This part holds a car's sun visor at any angle by gripping its pivot rod. The rod is glass-filled nylon, 10 mm in diameter, with two opposite flats 8 mm across that mark the stowed position; dry friction on it is about 0.2. The housing that turns with the visor leaves 76.3 mm along the rod. Measured from the rod's axis, it has room for 20 mm on one side, where the part is seated, and 7 mm to front and rear. At least 1 N m must hold the visor on the round, and the grip should load the rod's bearings as little as possible. Near the flats it should pull the visor home. Cars parked in the sun reach 85 °C, and the force must not fade. Production is 150,000 a year.

A leaf on one side would push the rod into its bearings with its full force. A U grips from both sides, and the forces cancel.

It is 1 mm spring steel, 76 mm wide to fill the housing. The bend's centre lies 15 mm from the rod, and the legs run 4 mm past the rod's axis. The free gap is 7 mm, so each leg is sprung 0.5 mm on the flats and 1.5 mm on the round. At about 400 N/mm that is 200 and 600 N, and the round holds 2 x 600 x 0.2 x 5 mm = 1.2 N m. Strip of 0.8 mm would give about half the force and fall short of 1 N m.

The bend sees 600 x 19.5 / 12.7 = 920 MPa, plus a little for its curvature. The strip is therefore formed soft, then hardened and tempered to 47 HRC, which also removes the forming stress. Phosphate protects it; plating at this hardness risks embrittlement.

CAD program (FreeCAD, mm):

```python
"""Leaf spring, drawn as fitted: its legs lie on the rod's two flats, 8 mm apart. It is made with a free gap of 7 mm."""

import FreeCAD as App
import Part
from FreeCAD import Vector

FLATS = 8
LEAF_T, LEAF_W, LEAF_ARM, LEAF_TIP = 1, 76, 15, 4  # a U of strip, hardened after forming; its legs reach from the bend to the rod, and past it

r_in = FLATS / 2
r_out = r_in + LEAF_T


def pt(y, z):
    return Vector(-LEAF_W / 2, y, z)


profile = Part.Wire([
    Part.LineSegment(pt(LEAF_TIP, r_out), pt(-LEAF_ARM, r_out)).toShape(),
    Part.Arc(pt(-LEAF_ARM, r_out), pt(-LEAF_ARM - r_out, 0), pt(-LEAF_ARM, -r_out)).toShape(),
    Part.LineSegment(pt(-LEAF_ARM, -r_out), pt(LEAF_TIP, -r_out)).toShape(),
    Part.LineSegment(pt(LEAF_TIP, -r_out), pt(LEAF_TIP, -r_in)).toShape(),
    Part.LineSegment(pt(LEAF_TIP, -r_in), pt(-LEAF_ARM, -r_in)).toShape(),
    Part.Arc(pt(-LEAF_ARM, -r_in), pt(-LEAF_ARM - r_in, 0), pt(-LEAF_ARM, r_in)).toShape(),
    Part.LineSegment(pt(-LEAF_ARM, r_in), pt(LEAF_TIP, r_in)).toShape(),
    Part.LineSegment(pt(LEAF_TIP, r_in), pt(LEAF_TIP, r_out)).toShape(),
])
leaf = Part.Face(profile).extrude(Vector(LEAF_W, 0, 0))

result = leaf
Part.show(result)
```
